- Job: hold the front edge of an oven's removable side panel, with no screw in sight. The panel is screwed at its rear edge only.
- Datum: y back from the cabinet's front face; depth inward from the panel's outer face.
- The front frame has a return along this side, 1 thick and flush with the panel, which ends at y 9. Its inside bend ends at y 2.
- The panel is 1 mm steel sheet, DC01. Its front edge is at y 9.5 and 437 high; its top and bottom edges fold inward, which leaves 433 flat inside. The folds end at y 363, and only the rear frame, from y 375 back, lies behind the panel.
- To come off, the panel moves back 7 mm and then outward.
- Load: a hand's pull of 50 N on the panel's front edge.
- 1,000 a year, finished to match the panel.

All this needs is a flat strip behind the panel that reaches behind the frame's return. I cut it from the same 1 mm DC01 as the panel, so the two weld easily and take one coat together.

It is 22 wide. From y 3 to 9 it sits behind the return, so 6 mm hold the panel, and the 7 mm of travel frees it. The front edge stays 1 mm clear of the frame's bend. The remaining 15.5 mm lie on the panel and give room for spot welds.

At 418 long it stops 7.5 short of the panel's bends at each end, yet holds nearly the whole edge. A pull lifts the panel's edge off the strip, which then bends from its welds. With these midway in the lap, 14 mm from the strip's front edge, 50 N give about 10 MPa, so thicker sheet would gain nothing. The R5 corners keep it from catching as it goes in.

By itself, the strip keeps the edge from coming out, but not from being pushed in. A hand's push there moves the strip 3 mm in, until its front edge meets the heads of the three M4 screws that hold the control fascia to the front frame on this side. The heads reach back to y 4.1, so they catch the strip by only 1 mm, on their rounded rims. If it slips past, 50 N bend the panel where it meets the rear frame, 365 mm back, to about 250 MPa: DC01 may stay bent, and a gap opens onto the mains wiring behind. So I ask the front frame's designer for three stops behind the strip: 20 mm lengths of 12 x 10 x 1 angle, welded inside its front face at mid-height and 180 above and below, with the 10 mm leg running back at depth 3. There they clear the fascia's screws and stop the strip after 1 mm, which leaves room for the coats and the welding's scatter. Their legs reach y 11, and the strip's front edge goes in at y 10, so it can't slip behind them as the panel is fitted.

CAD program (OpenSCAD, mm):

```openscad
// Panel tongue, drawn about its middle, which lies at y 14 in the cabinet.
// Here x runs back, y up, and z inward from the panel's inner face.

$fn = 96;

SKIN = 1;
HEIGHT = 480;
STRIP = 21;
LIP = 10;
TONGUE_W = 22;

module rounded_rectangle(w, h, r) {
    offset(r = r)
        square([w - 2 * r, h - 2 * r], center = true);
}

linear_extrude(height = SKIN)
    rounded_rectangle(TONGUE_W, HEIGHT - 2 * (STRIP + LIP), LIP / 2);
```
